A chromed steel ram, 100 mm in diameter, slides at up to 50 mm/s through two of these bushes, each pressed into a steel sleeve's seat of 112 bore and 75 length, and should have 0.1 mm of play once fitted. There is little side load, since the tool hangs freely or is guided elsewhere. Grease is pumped into the space between the two bushes; it must get past both, so that none is trapped at pressure behind the rod seal in front, and 300 bushes are needed a year.

Slow sliding under grease with little load suits phosphor bronze. The bush is turned and bored in one chucking from cast tube, so inside and outside share an axis.

It is 112.09 outside, for a firm press in the 112 seat. That press closes the bore by about 0.08, so I bore it to 100.18 and it ends at 100.10 round the ram. It fills the seat's 75 mm.

A close bore would hold grease back. One broached groove, 6 wide and about 1.9 deep, runs the whole length and gives spent grease an open way past the ram.

The part in CadQuery (millimetres):

```python
"""Guide bush."""

import cadquery as cq

EDGE = 0.5
RAM_D = 100
RAM_PLAY = 0.1
BUSH_D, BUSH_L, BUSH_PRESS, BUSH_CLOSE = 112, 75, 0.09, 0.08  # the press closes the bore by so much
BUSH_GROOVE_W, BUSH_GROOVE_DEPTH = 6, 2  # along the bore: spent grease leaves into the housing, so that no pressure builds behind the rod seal

bush = (
    cq.Workplane("XY")
    .circle((BUSH_D + BUSH_PRESS) / 2)
    .circle((RAM_D + RAM_PLAY + BUSH_CLOSE) / 2)
    .extrude(BUSH_L)
    .edges("%CIRCLE")
    .chamfer(EDGE)
)

# grease groove
groove = cq.Workplane("XY").box(
    RAM_D / 2 + BUSH_GROOVE_DEPTH, BUSH_GROOVE_W, BUSH_L, centered=(False, True, False)
)

result = bush.cut(groove)
```
